- Upper half of a small drone's battery pack. It is closed once, at the factory.
- Datum: the seam with the tray, the pack's front face and its centre line.
- Tray: ABS, 29.8 x 76.5 mm outside, corner radii 1.5 mm in front and 4 mm at the tail, walls 1 mm.
- Cell: lithium polymer, 25 mm wide, from 34 to 74 mm behind the front, top 3.7 mm above the seam. It needs 1 mm to swell.
- A circuit board ends 15.7 mm behind the front. Its power socket, 8 mm wide, reaches 1.7 mm above the seam at the front face and must stay open to a plug.
- The bay that the pack slides into is 30.1 mm wide, with its ceiling 5.95 mm above the seam. When the pack is home, the holder of the drone's plug stands 0.18 mm ahead of the lid's front face.
- 300,000 a year.

Height is what's tight. Between the cell's top at 3.7 mm and the bay's ceiling at 5.95 mm I have to fit the swelling room, the lid's top and some sliding play. A top 0.9 mm thick, with its outside at 5.7 mm, leaves the cell 1.1 mm and the bay 0.25 mm.

The pack is never reopened, so the lid is ABS like the tray, and the two are cemented. The side walls are 1 mm and meet the tray's edge to edge, so they can't locate each other. Four tongues do that sideways: they reach 1.2 mm down inside the tray's walls, at 18.5 and 31 mm from the front. There they stand between board and cell and touch neither. Lengthwise they hold nothing, and a lid cemented more than 0.18 mm too far forward would meet the plug's holder before the pack is home. So the cementing nest needs end stops that bring the two front faces flush within 0.1 mm.

A window 8.5 mm wide and 1.8 mm high clears the power socket. The upper edge has a 0.4 mm chamfer, so it doesn't catch on the way in. With all openings on the seam side, a plain two-part mould makes it. The tongues taper downward and the lid's hollow upward, so the tongues alone would leave a slit against the side wall, up to 0.03 mm wide and running 1.6 mm up from the seam, too thin for mould steel. Above the seam each tongue therefore stands in a root, 0.1 mm larger at its ends and inner side, that joins it solid to the wall.

The model, in FreeCAD:

```python
"""Battery lid, as it lies in the drone: z up, x to the left, the front toward -y.

The origin is on the centre line, 31 mm behind the pack's front face and 23.6 mm below the seam.
"""

import FreeCAD as App
import Part
from FreeCAD import Vector
from math import radians, sqrt, tan

THIN_WALL = 0.9
DRAFT = 1.0
LEAST_DRAFT = 0.6
PACK_W = 29.8
PACK_FRONT = -31
PACK_END = 45.5
PACK_SEAM = 23.6
PACK_TOP = 29.3
PACK_WALL = 1
CELL_SIZE, CELL_Y = (25, 40, 8), 23  # far aft, to balance the camera in the drone's nose
PACK_BOARD, PACK_BOARD_Y, PACK_BOARD_Z = (27.5, 14.4, 0.8), -22.5, 19.5
PACK_BOARD_TOP = PACK_BOARD_Z + PACK_BOARD[2]
POWER_W = 8
POWER_H = 5


def slope(angle):
    return tan(radians(angle))


def both(solid):
    """A feature of the left side, and its mirror image on the right."""
    return [solid, solid.mirror(Vector(0, 0, 0), Vector(1, 0, 0))]


def outline(corners, z=0, inset=0):
    """The wire at height z along a rectangle's corners (x, y, radius), taken anticlockwise and moved in by inset."""
    points = [Vector(x, y, z) for x, y, r in corners]
    turns = []
    for k, corner in enumerate(corners):
        come = (points[k] - points[k - 1]).normalize()
        go = (points[(k + 1) % len(points)] - points[k]).normalize()
        inward = go - come
        tip = points[k] + inward * inset
        r = max(corner[2] - inset, 0.3) if corner[2] else 0
        turns.append((tip - come * r, tip + inward * (r * (1 - 1 / sqrt(2))), tip + go * r, r))
    edges = []
    for k, (start, middle, end, r) in enumerate(turns):
        if r:
            edges.append(Part.Arc(start, middle, end).toShape())
        edges.append(Part.LineSegment(end, turns[(k + 1) % len(turns)][0]).toShape())
    return Part.Wire(edges)


def prism(corners, z0, z1, draft=0, inset=0):
    """An outline drawn from z0 to z1, narrowing by the draft on its way."""
    end_inset = inset + abs(z1 - z0) * slope(draft)
    return Part.makeLoft([outline(corners, z0, inset), outline(corners, z1, end_inset)], True, True)


def block(x0, x1, y0, y1, z0, z1, draft=0, r=0):
    return prism([(x0, y0, r), (x1, y0, r), (x1, y1, r), (x0, y1, r)], z0, z1, draft)


def pack_outline():
    x = PACK_W / 2
    return [(x, PACK_FRONT, 1.5), (x, PACK_END, 4), (-x, PACK_END, 4), (-x, PACK_FRONT, 1.5)]


def lid_window():
    return block(-POWER_W / 2 - 0.25, POWER_W / 2 + 0.25, PACK_FRONT - 1, PACK_FRONT + 2, PACK_SEAM - 1, PACK_BOARD_TOP + POWER_H + 0.1, DRAFT)


def make_battery_lid():
    ceiling = PACK_TOP - THIN_WALL
    lid = prism(pack_outline(), PACK_SEAM, PACK_TOP, LEAST_DRAFT)
    lid = lid.makeChamfer(0.4, [e for e in lid.Edges if e.CenterOfMass.z > PACK_TOP - 0.01])
    lid = lid.cut(prism(pack_outline(), PACK_SEAM, ceiling, LEAST_DRAFT, PACK_WALL))
    # tongues that locate the lid sideways in the tray, ahead of the cell
    inner = PACK_W / 2 - PACK_WALL - 0.03
    tongues = []
    for y in (PACK_BOARD_Y + 10, CELL_Y - CELL_SIZE[1] / 2 - 3):
        tongues += both(block(inner - 1.2, inner + 0.5, y - 2.1, y + 2.1, ceiling + 0.3, PACK_SEAM, LEAST_DRAFT))  # a root, solid with the wall down to the seam
        tongues += both(block(inner - 1.1, inner + 0.05, y - 2, y + 2, ceiling + 0.3, PACK_SEAM - 1.2, LEAST_DRAFT))
    lid = lid.multiFuse(tongues).removeSplitter()
    return lid.cut(lid_window())


result = make_battery_lid()
Part.show(result)
```
